- Job: the axle on which a lid bolt of a steam steriliser swings out and back at every cycle, through 108°.
- It passes through a fork of 304 steel. The two cheeks have 10.1 mm holes, stand 15 mm apart and measure 46 mm over their outer faces.
- Between them sits the bolt's eye, 13 mm wide with a 10.2 mm hole.
- The bolt pulls at right angles to the pin with up to 5.9 kN, in the vessel's cold water test.
- The pin is never taken out in service, and must not work its way out.
- Surroundings: damp, hot, wiped with disinfectant. Gloved hands pass close to its ends.
- Yearly need: 12,000.

A plain length of 10 mm bright bar already fits both holes, so nothing needs turning. The bar is 304, like the fork, and resists the disinfectant. It is sawn, tumbled, and peened over at both ends once it is in place.

- Strength: the load crosses two sections, so 5.9 kN / (2 × 78.5 mm²) = 38 MPa of shear. In the eye the pressure is 5.9 kN / (10 × 13 mm) = 45 MPa.
- Heads: each is a dome 13 mm across and 2.2 mm high, which overlaps the 10.1 mm hole by about 1.4 mm all round. It takes up only some 1.9 mm of bar, a short upset.
- Between the heads the pin measures 46 mm, the width of the fork.

Since the pin never has to come out, fixed heads do what clips would, with no loose piece and no sharp end near the glove.

CAD program (OpenSCAD, mm):

```openscad
// Pivot pin. Bright-drawn bar, peened over at both ends.

$fn = 96;

PIN_D = 10;
PEEN_D = 13;
PEEN_H = 2.2;
FORK_W = 46;

eps = 0.01;

// Domed head, flat side on z = 0
module peen() {
    r = (pow(PEEN_D / 2, 2) + pow(PEEN_H, 2)) / (2 * PEEN_H);
    a = asin(PEEN_D / 2 / r);
    steps = 24;
    rotate_extrude()
        polygon(concat(
            [[0, 0]],
            [for (i = [steps:-1:0])
                [r * sin(a * i / steps), PEEN_H - r + r * cos(a * i / steps)]]
        ));
}

union() {
    cylinder(d = PIN_D, h = FORK_W + 2 * eps, center = true);
    for (m = [0, 1])
        mirror([0, 0, m])
            translate([0, 0, FORK_W / 2])
                peen();
}
```
